To free the tube from a push-in fitting, a fingertip presses this part with up to 30 N, and it carries the gripping collet 1 mm inward. It sits on the collet's 6.4 mm shoulder, around a collar 5.56 mm across and 1.3 mm long whose last 0.35 mm can be flared out to 5.9 mm to hold it for good. The travel ends when it lands on the end of a sleeve, 7.7 mm outside and 6.5 mm in bore; neighbouring fittings limit it to 11 mm across, it is washed with chlorinated cleaners, and 50,000 are needed a year.

The finger needs an edge to press that stands clear of the sleeve. A plain flange 9.8 mm across gives 1.05 mm a side beyond the 7.7 mm neck and stays inside the 11 mm limit.

It is turned from 316 bar, because one chucking then gives bore, countersink and chamfered edges together. The thickness of 1.3 mm matches the collar, so the flared end finishes flush. The 5.6 mm bore slips over the collar with 0.02 mm a side, and a countersink opens to 5.9 mm at the outer face. The flare fills it and hooks 0.15 mm a side.

Between the chamfers, the shoulder bears on a ring from 5.8 to 6.2 mm across, 3.8 mm² in area. A push of 30 N puts 8 MPa on it.

CAD program (build123d, mm):

```python
"""Release ring."""

from math import hypot
from build123d import *

EDGE = 0.1
MOUTH_Z = 17.2
STROKE = 1
COLLAR_D = 5.56
FLARE_LENGTH = 0.35
FLARE_D = 5.9
FLANGE_D, FLANGE_T, FLANGE_CHAMFER = 9.8, 1.3, 0.25
FLANGE_BORE_D = 5.6
FLANGE_Z = MOUTH_Z + STROKE
LENGTH = FLANGE_Z + FLANGE_T
FLARE_Z = LENGTH - FLARE_LENGTH


def section(*corners):
    """Half of a round piece's section, from (diameter, z) corners."""
    return Polygon(*[(d / 2, z) for d, z in corners], align=None)


def circle(builder, d, z):
    """The round edge of that diameter at that place."""
    edges = builder.edges().filter_by(GeomType.CIRCLE)
    return edges.sort_by(lambda e: hypot(e.radius - d / 2, e.arc_center.Z - z))[0]


with BuildPart() as ring:
    with BuildSketch(Plane.XY.offset(FLANGE_Z)):
        Circle(FLANGE_D / 2)
        Circle(FLANGE_BORE_D / 2, mode=Mode.SUBTRACT)
    extrude(amount=FLANGE_T)
    with BuildSketch(Plane.XZ):  # countersink for the collet's flare
        section((0, FLARE_Z), (COLLAR_D, FLARE_Z), (FLARE_D, LENGTH), (0, LENGTH))
    revolve(axis=Axis.Z, mode=Mode.SUBTRACT)
    chamfer(circle(ring, FLANGE_D, FLANGE_Z), FLANGE_CHAMFER)
    chamfer([circle(ring, FLANGE_D, LENGTH), circle(ring, FLANGE_BORE_D, FLANGE_Z)], EDGE)

result = ring.part
```
